- Job: lift the steel cover strip of a slide through its moving carriage, so the strip passes over the saddle, which reaches 8 mm above the body's top.
- Strip: stainless, 0.15 thick, 44 wide. It must rise 10 mm above the body's top and lie flat again 89 mm each side of the centre.
- Bed: a slot in the saddle, 30.2 wide across the travel and 48 long, its floor 5 mm above the body's top; M3 threads 9 mm each side of the centreline.
- Motion: up to 2 m/s under the strip, dry. The strip normally arches clear and touches when the body is warm.
- It must not scratch or crease the strip.
- 500 a year.

A steel strip sliding dry at up to 2 m/s wants a soft, slippery partner, so this is acetal. It is milled from sheet; 500 a year would not repay a mould.

The bed gives the plan, 48 x 30 mm. The floor is 5 mm above the body and the strip must reach 10, so the pad is 5 mm thick. Its top follows the strip's own rise: level for 20 mm, then falling on a radius of about 158 mm. That radius lets the strip come down 10 mm in two equal opposite curves by 89 mm. Bending stress in the strip is then 200,000 x 0.15 / (2 x 158) = 95 MPa.

The strip's arch begins to fall at the centre, so 24 mm out, where the pad ends, it slopes at about 8 degrees and the pad at only 5. When the body is warm, the strip therefore comes down first on the top edges of the pad's two ends. Sharp edges would scratch it there, so both are rounded to 1 mm, and the strip lands on the round.

Two countersinks put the M3 heads 0.4 mm below the surface, where the strip can't catch them.

The part in CadQuery (millimetres):

```python
"""Strip guide. Crowned to the curve in which the strip rises.

x runs along the travel. z = 0 is the underside, on the slot's floor, 5 mm above the body's top.
"""

import math
import cadquery as cq

CLEAR = {3: 3.4, 4: 4.5, 5: 5.5}
SUNK_D = {3: 6.72, 4: 8.96}  # ISO 10642 heads
SADDLE = (48, 63)  # along the travel, across it
WING = (SADDLE[0], 66)
STRIP_LIFT = 10  # by its guide
CREST = 10  # half the level length on the guide
STRIP_FOOT = 89  # where the strip lies flat again
STRIP_R = ((STRIP_FOOT - CREST) ** 2 + STRIP_LIFT**2) / (4 * STRIP_LIFT)
PAD = (WING[0], 30, 5)
PAD_SCREW_Y = 9
PAD_SINK = 0.4  # the heads lie below the strip
PAD_END_R = 1  # of the top edges at both ends, where the strip comes down first

end = PAD[2] - STRIP_R + math.sqrt(STRIP_R**2 - (PAD[0] / 2 - CREST) ** 2)
guide = (
    cq.Workplane("XZ")
    .moveTo(0, PAD[2])
    .lineTo(CREST, PAD[2])
    .tangentArcPoint((PAD[0] / 2, end), relative=False)
    .lineTo(PAD[0] / 2, 0)
    .lineTo(0, 0)
    .mirrorY()
    .extrude(PAD[1] / 2, both=True)
    .faces("<X or >X")
    .edges(">Z")
    .fillet(PAD_END_R)
    .faces(">Z")
    .workplane(origin=(0, 0, PAD[2]))
    .pushPoints([(0, side * PAD_SCREW_Y) for side in (-1, 1)])
    .cskHole(CLEAR[3], SUNK_D[3] + 2 * PAD_SINK, 90)
)

result = guide
```
